Behind a pump's check valve, the bore that the valve was fitted through has to be closed against 11 bar. The closing piece also backs the valve's spring and limits its lift. Depths are from the bore's mouth, a flat face 16 mm across. The bore is 11.5 mm wide down to 5.3 mm, 10.4 mm from 6.7 to 11.5 mm, where an 8 × 1.5 mm O-ring seals 8.4 mm deep, and 8.8 mm from 15.5 mm on. A 2 mm cross pin, 3.5 mm deep and 5.2 mm off the axis, must hold the piece. An air outlet opens in the wall from 19 to 24 mm. The spring is 5 mm outside and 4.2 mm inside, and needs its seat 18 mm deep. The valve's stem ends 23.5 mm deep when shut and may move 3 mm towards the mouth. 100,000 are needed yearly.

Pressure on the 10.4 mm seal pushes outward with 1.1 × 85 = 93 N, and the cross pin takes it. The pin runs in a groove right round the plug, 8 mm at its root, so the plug can go in at any angle. Pin and plug overlap by 1.35 mm.

The O-ring's groove is also 8 mm at the root, which squeezes the 1.5 mm cord to 1.2 mm. Beyond it the body narrows to 7.4 mm, free of the bore, and ends at 18 mm as the spring's seat. A peg under 4 mm thick goes on to 20.5 mm: it centres the spring and stops the valve's stem after exactly 3 mm.

Glass-filled nylon is moulded in a split tool, which forms both grooves; its parting line must be kept free of flash at the seal. A 4 mm core from the 13.6 mm head thins the body's walls to between 1.8 and 3.6 mm.

The model, in FreeCAD:

```python
"""Valve plug."""

import math

import FreeCAD as App
import Part
from FreeCAD import Vector

RIB_DRAFT = 0.6
SEAT_Y, PLUG_Y, PLUG_L, PLUG_HEAD, STOPPER_HEAD, STOPPER_STEM, VALVE_LIFT = -17, -50.5, 18, 1.2, 5, 5, 3
PLUG_BODY_D = 7.4
SPRING_L = SEAT_Y - STOPPER_HEAD - PLUG_Y - PLUG_L
GLAND_W = 2.2
LAND = 1.05
SMALL_ROOT = 4
LOCK_DEPTH = 3.5
SPIGOT_STEP, SPIGOT_RAMP, SPIGOT_SEAL, SPIGOT_TIP = 0.5, (1.8, 3.2), 4.9, 7.5


def gland(root, land, z):
    """Half section of an O-ring groove centred at z."""
    half = GLAND_W / 2
    return [(land, z - half - 0.1), (root, z - half), (root, z + half), (land, z + half + 0.1)]


def spigot(root, shoulder, pin):
    """Half section of a plug-in spigot from its shoulder: guide grooved for the pin, ramp, gland and tip."""
    land = root + LAND
    guide = land + SPIGOT_STEP
    return [
        (guide, shoulder),
        *gland(root, guide, pin),
        (guide, pin + SPIGOT_RAMP[0]),
        (land, pin + SPIGOT_RAMP[1]),
        *gland(root, land, pin + SPIGOT_SEAL),
        (land, pin + SPIGOT_TIP - 0.5),
        (land - 0.4, pin + SPIGOT_TIP),
    ]


peg = PLUG_L + SPRING_L - STOPPER_STEM - VALVE_LIFT
section = [
    (0, -PLUG_HEAD),
    (6.8, -PLUG_HEAD),
    (6.8, 0),
    *spigot(SMALL_ROOT, 0, LOCK_DEPTH),
    (PLUG_BODY_D / 2, LOCK_DEPTH + SPIGOT_TIP),
    (PLUG_BODY_D / 2, PLUG_L),
    (1.9, PLUG_L),
    (1.7, peg),
    (0, peg),
]
profile = Part.makePolygon([Vector(x, 0, z) for x, z in section + section[:1]])
plug = Part.Face(profile).revolve(Vector(0, 0, 0), Vector(0, 0, 1), 360)
bottom = min(plug.Faces, key=lambda f: f.CenterOfMass.z)
plug = plug.makeFillet(0.6, bottom.Edges)

core_l = PLUG_HEAD + PLUG_L - 2
core = Part.makeCone(
    4 / 2,
    4 / 2 - core_l * math.tan(math.radians(RIB_DRAFT)),
    core_l,
    Vector(0, 0, -PLUG_HEAD),
)

result = plug.cut(core)
Part.show(result)
```
